Hot spatter falls through the slots of a welding turntable, and this part keeps it off the gears below. It closes the top of an upright steel guard wall, 1.5 mm thick. Seen from above, the wall's outside is an arc of 66 mm radius about the spindle and one of 22 mm about a point 70.5 mm away, joined by straight tangents. The spindle's head, 72 mm across, turns in the opening at up to 15 rpm, and the finished guard is lowered over it. The table's underside is 16 mm above the wall's top edge, and M8 nuts with washers, 8.5 mm deep, sweep round beneath it. The yearly need is 300.

Nothing loads this part but spatter and the odd knock, so thin sheet will do, and height is what counts. I use 1.52 mm DC01, the same thickness as the wall, which makes an even weld. It leaves 14.5 mm under the table, so the 8.5 mm nuts pass with 6 mm to spare.

The outline is flush with the wall's outside, and the weld runs along that edge. The hole is 75 mm: 1.5 mm all round the spindle's head. That lets the guard drop over the head without scraping, and leaves only a narrow ring where spatter could enter. The lid is a flat laser-cut blank, powder coated together with the guard.

The model, in build123d:

```python
"""Guard lid. Keeps spatter that falls through the table's slots out of the teeth."""

from math import asin, cos, degrees, radians, sin
from build123d import *

MODULE = 1.5
GEAR_TEETH = 76
PINION_TEETH = 18
CENTRES = MODULE * (GEAR_TEETH + PINION_TEETH) / 2
HEAD_D = 72
GUARD_R = 66
NOSE_R = 22
GUARD_T = 1.52
GUARD_ANGLE = degrees(asin((GUARD_R - NOSE_R) / CENTRES))


def polar(r, angle):
    return r * cos(radians(angle)), r * sin(radians(angle))


def teardrop(inset):
    big, small = GUARD_R - inset, NOSE_R - inset
    (x0, y0), (x1, y1) = polar(big, 90 + GUARD_ANGLE), polar(small, 90 + GUARD_ANGLE)
    with BuildSketch(mode=Mode.PRIVATE) as outline:
        with BuildLine():
            ThreePointArc((x0, -y0), (big, 0), (x0, y0))
            Line((x0, y0), (x1 - CENTRES, y1))
            ThreePointArc((x1 - CENTRES, y1), (-CENTRES - small, 0), (x1 - CENTRES, -y1))
            Line((x1 - CENTRES, -y1), (x0, -y0))
        make_face()
    return outline.sketch


with BuildPart() as lid:
    extrude(teardrop(0), GUARD_T, dir=(0, 0, 1))
    Hole(HEAD_D / 2 + 1.5)

result = lid.part
```
